Design the rear wall of a drawer box that holds up to 10 kg. Datum: the middle of the wall's front face, at the height of the box's underside; z up, y back.

- Drawer sides: inner faces 326.5 mm apart. 4 mm screws come through them at y = 8, z = 45 and 109, and go 24 mm into this piece.
- Bottom panel: 3 mm thick, underside at z = 12, reaching back to y = 5.5 over the full width.
- Loads: about 25 N down from the bottom panel; 100 N backwards, spread, when the drawer is slammed and its contents slide.
- Room: 155 mm high, and 24 mm from the front face to the rear ends of the sides.
- The buyer assembles it with a screwdriver, after sliding the bottom in.
- Two per cabinet, 6,000 a year.

Screws into the edge of a board need wood around them. At 16 mm thick the wall has them in its middle, in pilots 2.8 wide and 26 deep, which keep the MDF from splitting. The same thickness bends only 0.4 mm when the contents slide back with 100 N.

The wall is 140 mm high and exactly as long as the space between the sides, 326.5 mm, so the screws pull the box to its width.

A groove 3.5 wide and 6 deep runs along the front face and takes the bottom's rear edge with 0.5 mm to spare. Below it, 12 mm of wood carries the panel's 25 N. As the groove runs out at both ends, it can be sawn in one pass. Foil covers the faces.

The model, in CadQuery:

```python
"""Drawer back. Its origin is in the middle of its thickness, 8 mm behind the brief's datum."""

import cadquery as cq

HANDS = -1, 1
BOARD = 16
LEFT_BAY = 384
PLAY = 0.5  # across the drawer box, between its runners
RUNNER_GAP = 12.5
BOX_H = 140
BOX_SCREW_Z = (45, 109)
GROOVE_Z = 12
GROOVE_W = 3.5
GROOVE_DEPTH = 6
BOX_INSIDE = LEFT_BAY - 2 * RUNNER_GAP - PLAY - 2 * BOARD
PILOT = 2.8
LONG_PILOT = 26

part = cq.Workplane("XY").box(BOX_INSIDE, BOARD, BOX_H, centered=(True, True, False))

groove = cq.Workplane("XY", origin=(0, -BOARD / 2, GROOVE_Z)).box(
    BOX_INSIDE, GROOVE_DEPTH, GROOVE_W, centered=(True, False, False)
)
part = part.cut(groove)

for hand in HANDS:
    pilots = (
        cq.Workplane("YZ", origin=(hand * BOX_INSIDE / 2, 0, 0))
        .pushPoints([(0, z) for z in BOX_SCREW_Z])
        .circle(PILOT / 2)
        .extrude(-hand * LONG_PILOT)
    )
    part = part.cut(pilots)

result = part
```
